The ends of a robot's drive pods need a skin that sheds spray and can be taken off. It fits between two side plates 264 mm apart. From their lower front corner, the datum, their edges rise 157 mm, then slope 198 mm back and 86 mm up to the roof. Each plate has 5.5 mm holes 14 mm inside its edge, at 44 and 122 mm along the upright and at 35, 110 and 185 mm along the slope. Behind the foot stands a 26 mm lip with 3.8 mm pilots 15 mm up, in the middle and 110 mm to each side. A hand must get in through the slope, 110 mm up from its start; the cover there is 170 x 194 mm, with eight screws at the corners and side middles of a 148 x 172 mm rectangle. All screws are 4.8 mm tapping screws, driven from outside. We need 120 a year.

Two flat faces and a fold suit a laser and a brake, with no tooling. One 2 mm sheet of 5052 makes both faces, bent by 66.5° between them, and is powder coated.

The screws come from outside into a closed box, so the skin must hold their threads itself. Tabs 24 mm deep are folded in along both sides, with 3.8 mm pilots 14 mm from the edge. Tabs on adjoining faces would collide within 16 mm of the bend, so they stop 19 mm short of it. At the foot they start 30 mm up, above the 26 mm lip. Relief slots of 2.5 mm at their ends keep the folds from tearing.

The hand hole is 126 x 150 mm with 10 mm corners, which leaves 22 mm for the cover to lie on. Three 5.5 mm holes at the foot let screws through to the lip.

The model, in build123d:

```python
"""Pod nose. The origin lies on the edge between slope and face."""

from math import dist
from build123d import *

SKIN_CLEAR = 5.5
SKIN_PILOT = 3.8
RAIL_GAUGE = 15
POD_W = 274
POD_PLATE_T = 8
SKIN_T = 2
SKIN_W = POD_W - POD_PLATE_T - SKIN_T
RIDGE, SHOULDER, CHIN = (497, 338), (695, 252), (695, 95)
TAB, TAB_GAUGE, RELIEF = 24, 14, 2.5
NOSE_LINE = [CHIN, SHOULDER, RIDGE]
NOSE_TABS = [(30, 138, (44, 122)), (19, 205, (35, 110, 185))]  # from, to, and the screws along each face
LIP_SCREWS_X = (-110, 0, 110)
NOSE_HATCH = (126, 150)
NOSE_COVER_AT = 110
NOSE_COVER_SCREWS = [(x, y) for x in (-74, 0, 74) for y in (-86, 0, 86) if x or y]
DOWN = (Align.CENTER, Align.CENTER, Align.MAX)
X, Y, Z = Vector(1, 0, 0), Vector(0, 1, 0), Vector(0, 0, 1)


def at(point, way=Z, x=None):
    """A place whose z points the given way."""
    return Location(Plane(origin=point, x_dir=x, z_dir=way))


def corners(w, h, centre=(0, 0)):
    return [(centre[0] + i * w / 2, centre[1] + j * h / 2) for i in (-1, 1) for j in (-1, 1)]


def moved_by(points, datum):
    return [(u - datum[0], v - datum[1]) for u, v in points]


def on(z, points, way=Z):
    return [at((x, y, z), way) for x, y in points]


def along(a, b, s, inset=0):
    """The point s from a toward b, and inset to the left."""
    u, v = ((q - p) / dist(a, b) for p, q in zip(a, b))
    return a[0] + s * u - inset * v, a[1] + s * v + inset * u


def parallel(points, t, closed=False):
    """The line that runs t to the left of the points."""
    out = []
    for k, p in enumerate(points):
        before, after = points[k - 1], points[(k + 1) % len(points)]
        sides = [(before, p)] * (closed or k > 0) + [(p, after)] * (closed or k < len(points) - 1)
        m, n = (Vector(along(a, b, 0, 1)) - Vector(a) for a, b in (sides[0], sides[-1]))
        q = Vector(p) + (m + n) * (t / (1 + m.dot(n)))
        out.append((q.X, q.Y))
    return out


def outline(points, radii=0):
    """A face inside the points. A third number is the radius of the arc that arrives there; radii round the corners."""
    with BuildSketch() as sketch:
        with BuildLine():
            for a, b in zip(points, [*points[1:], points[0]]):
                RadiusArc(a[:2], b[:2], b[2]) if len(b) > 2 else Line(a[:2], b[:2])
        make_face()
        for point, r in zip(points, radii if isinstance(radii, list) else [radii] * len(points)):
            if r:
                fillet(sketch.vertices().sort_by_distance((*point[:2], 0))[0], r)
    return sketch.sketch


def folded(line, t, r=None):
    """The section of a bent sheet that lies to the left of the line, with inside radius r."""
    r = r or t
    left = [(b[0] - a[0]) * (c[1] - b[1]) > (b[1] - a[1]) * (c[0] - b[0]) for a, b, c in zip(line, line[1:], line[2:])]
    near, far = [0, *(r + t * k for k in left), 0], [0, *(r + t * (not k) for k in left), 0]
    return outline([*line, *parallel(line, t)[::-1]], near + far[::-1])


def bore(places, d, depth):
    with Locations(*places):
        Cylinder(d / 2, depth, align=DOWN, mode=Mode.SUBTRACT)


def rounded(w, h, r, centre=(0, 0)):
    a, b, c, d = corners(w, h, centre)
    return outline([a, c, d, b], r)


def tab_screws(line, tabs):
    return [along(a, b, s, TAB_GAUGE) for a, b, tab in zip(line, line[1:], tabs) for s in tab[2]]


def side_tabs(line, tabs, sides=(-1, 1)):
    """Folds a tab with relief slots and pilot holes in from the edges of each face of a pod skin."""
    root = 2 * SKIN_T + RELIEF
    for side in sides:
        for a, b, (start, end, _) in zip(line, line[1:], tabs):
            middle, inward = along(a, b, (start + end) / 2), Vector(0, *along(a, b, 0, 1)) - Vector(0, *a)
            edge = Plane((side * SKIN_W / 2, *middle), -side * X, (-side * X).cross(inward))
            extrude(edge * outline([(-1, -1), (root, -1), (root, SKIN_T + 1), (-1, SKIN_T + 1)]), (end - start) / 2 + RELIEF, both=True, mode=Mode.SUBTRACT)
            extrude(edge * folded([(0, TAB), (0, 0), (root, 0)], SKIN_T), (end - start) / 2, both=True)
        bore([at((side * SKIN_W / 2, *p), side * X) for p in tab_screws(line, tabs)], SKIN_PILOT, SKIN_T)


SLOPE_NORMAL = Vector(0, *along(SHOULDER, RIDGE, 0, -1)) - Vector(0, *SHOULDER)
ON_SLOPE = at(Vector(0, *along(SHOULDER, RIDGE, NOSE_COVER_AT)) - Vector(0, *SHOULDER), SLOPE_NORMAL, X)

line = moved_by(NOSE_LINE, SHOULDER)
with BuildPart() as nose:
    extrude(Plane.YZ * folded(line, SKIN_T), SKIN_W / 2, both=True)
    side_tabs(line, NOSE_TABS)
    extrude(Plane(ON_SLOPE) * rounded(*NOSE_HATCH, 10), -SKIN_T, mode=Mode.SUBTRACT)
    bore([ON_SLOPE * p for p in on(0, NOSE_COVER_SCREWS)], SKIN_PILOT, SKIN_T)
    bore([at((x, 0, line[0][1] + RAIL_GAUGE), Y) for x in LIP_SCREWS_X], SKIN_CLEAR, SKIN_T)

result = nose.part
```
